Between a mower's motor shaft and its blade sits this hub, turning at 4,200 rpm. Datum: the blade's upper face is z 0, up is positive.

- Shaft: 8 mm, with a shoulder of 10 mm at z 9.5. It ends at z -1.5 with an M4 thread for a screw and a 12 mm washer. A flat 0.5 mm deep runs from z 1 to 8.
- Blade: 2 mm steel, 180 mm across, 10 mm centre hole, four 4.4 mm holes on radius 14. It is changed from below.
- The motor's fixed housing ends at z 15. The heads of its four screws, 7.6 mm wide on radius 18, hang down to z 12.8. A collar round the shaft, 25 mm outside, hangs down to z 10.5. Long grass must not wind its way into it.
- Torque 0.135 N m, 0.23 at peak, with shocks from stones.
- 8,000 a year, which must run true in wet grass.

Running true matters most at 4,200 rpm, so spigot, blade seat and bore are turned in one chucking. Aluminium 6061-T6 keeps the spinning mass low, resists wet grass and takes threads.

A 9.9 mm spigot, 2 mm long, centres the blade. Four M4 holes on radius 14 hold it; the 40 mm outside leaves 4 mm of metal beyond them.

The hub's upper recess is 2.5 mm deep, so its floor meets the shaft's shoulder at z 9.5. The spigot ends 0.5 mm below the shaft, so the end screw's washer pulls the hub firmly against the shoulder. An M4 set screw at z 5 bears on the flat and carries the turning.

The recess is 27 mm wide. Its rim, at z 12, passes 0.8 mm under the heads of the motor's screws and stands 1.5 mm up round the fixed collar with 1 mm of air at the side and below. The four M4 holes run right through and cut into the recess's wall, where the air at the side grows to 3.5 mm. They are drilled and tapped before the recess is turned, while the drill still has metal all round. Grass would have to turn two corners to reach the shaft.

The part in FreeCAD (millimetres):

```python
"""Blade hub."""

import math
import FreeCAD as App
import Part
from FreeCAD import Vector

CHAMFER, LEAD_IN = 0.5, 0.3
BLADE_T = 2
BLADE_BOLT_R = 14
BLADE_BORE = 10
HUB_D, HUB_H, HUB_RECESS, HUB_SET_Z = 40, 12, (27, 2.5), 5
SPINDLE_D = 8


def turned(*profile):
    """A round body from its (radius, z) points."""
    points = [Vector(r, 0, z) for r, z in profile]
    face = Part.Face(Part.makePolygon(points + points[:1]))
    return face.revolve(Vector(0, 0, 0), Vector(0, 0, 1), 360)


def square(radius):
    """Four points on a bolt circle, on its diagonals."""
    return [(radius * math.cos(a), radius * math.sin(a)) for a in (math.radians(45 + 90 * k) for k in range(4))]


HUB_SPIGOT = BLADE_BORE - 0.1

recess, floor = HUB_RECESS[0] / 2, HUB_H - HUB_RECESS[1]
hub = turned(
    (SPINDLE_D / 2, -BLADE_T),
    (HUB_SPIGOT / 2 - LEAD_IN, -BLADE_T),
    (HUB_SPIGOT / 2, LEAD_IN - BLADE_T),
    (HUB_SPIGOT / 2, 0),
    (HUB_D / 2 - CHAMFER, 0),
    (HUB_D / 2, CHAMFER),
    (HUB_D / 2, HUB_H - CHAMFER),
    (HUB_D / 2 - CHAMFER, HUB_H),
    (recess, HUB_H),
    (recess, floor),
    (SPINDLE_D / 2 + LEAD_IN, floor),
    (SPINDLE_D / 2, floor - LEAD_IN),
)
for x, y in square(BLADE_BOLT_R):
    hub = hub.cut(Part.makeCylinder(2, HUB_H, Vector(x, y, 0)))
hub = hub.cut(Part.makeCylinder(2, HUB_D / 2, Vector(0, 0, HUB_SET_Z), Vector(1, 0, 0)))

result = hub.removeSplitter()
Part.show(result)
```
